A hinge pin for the closing linkage of a circuit breaker. One pin must serve all five joints.

- Three joints: a 10 mm moulded link between two 4 mm steel cheeks, 18.8 mm over the cheeks.
- Two joints: steel links in a stack, also 18.8 mm overall, with 0.2 mm gaps that must not be squeezed shut. One stack has a 6 mm link in the middle and two 3 mm links on each side of it; the other has a 12.4 mm brass sleeve, pressed into a crank, between two 3 mm links.
- All bores are reamed to 6 mm, and the links turn up to 113° on the pin at each operation.
- Load: 350 N at rest; take 1.4 kN for the closing blow.
- Room beyond the stack: 3.6 mm at one end, 5.6 mm at the other.
- It is put in from one side and must come out again for repair.
- Greased, indoors. 20,000 a year.

At 20,000 a year a headed pin wastes far less steel than one turned down from 9 mm bar. C45 wire can be headed, then hardened against wear in the steel links.

The worst bending is in the stack of five links, when the middle link pulls against the outer two alone. Half of 1.4 kN acts 6.4 mm from the outer link's middle: 700 × 6.4 = 4.5 N m. On a 5.95 mm shank that is about 217 MPa, which hardened C45 bears easily. In the joints with the moulded link the lever is only 4.9 mm.

The shank is ground to 5.95 mm, so it runs freely in a 6 mm bore. The head, 9 mm across and 1.5 mm thick, fits the shorter room. A groove 5 mm in diameter and 0.75 mm wide takes a standard retaining clip, which comes off for repair. It begins 19 mm under the head, leaving 0.2 mm over the 18.8 mm stack, so the clip can't pinch the links. The pin ends 21 mm below its head.

The model, in FreeCAD:

```python
"""Long pin."""

import FreeCAD as App
import Part
from FreeCAD import Vector

RUN = 0.05
SIDE_PLAY = 0.2
PIN_D = 6
MID_Y, CORE_T, LINK_T = -18, 6, 3
CORE_Y = MID_Y + CORE_T / 2
INNER_YS = (CORE_Y + SIDE_PLAY + LINK_T, CORE_Y - CORE_T - SIDE_PLAY)
OUTER_YS = (INNER_YS[0] + SIDE_PLAY + LINK_T, INNER_YS[1] - LINK_T - SIDE_PLAY)
OUTER_SPAN = OUTER_YS[0] - OUTER_YS[1] + LINK_T


def turned(start, *steps, lead_in=0.3):
    """The solid, about Z, of steps (diameter, length) that rise from start."""
    cylinders, z = [], start
    for diameter, length in steps:
        cylinders.append(Part.makeCylinder(diameter / 2, length, Vector(0, 0, z)))
        z += length
    body = cylinders[0].multiFuse(cylinders[1:]).removeSplitter()
    ends = [e for e in body.Edges if min(abs(e.CenterOfMass.z - start), abs(e.CenterOfMass.z - z)) < 1e-4]
    return body.makeChamfer(lead_in, ends)


E_CLIP = {3.2: (7, 0.6), 5: (11, 0.7), 7: (14, 0.9)}  # outside, thickness


def headed_pin(grip, diameter=PIN_D, groove=5):
    """The head bears on z = 0; the groove for the clip begins one grip below it."""
    width = E_CLIP[groove][1] + RUN
    return turned(-grip - 2, (diameter - RUN, 2 - width), (groove, width), (diameter - RUN, grip), (1.5 * diameter, 1.5))


LONG_GRIP = OUTER_SPAN + SIDE_PLAY

result = headed_pin(LONG_GRIP)
Part.show(result)
```
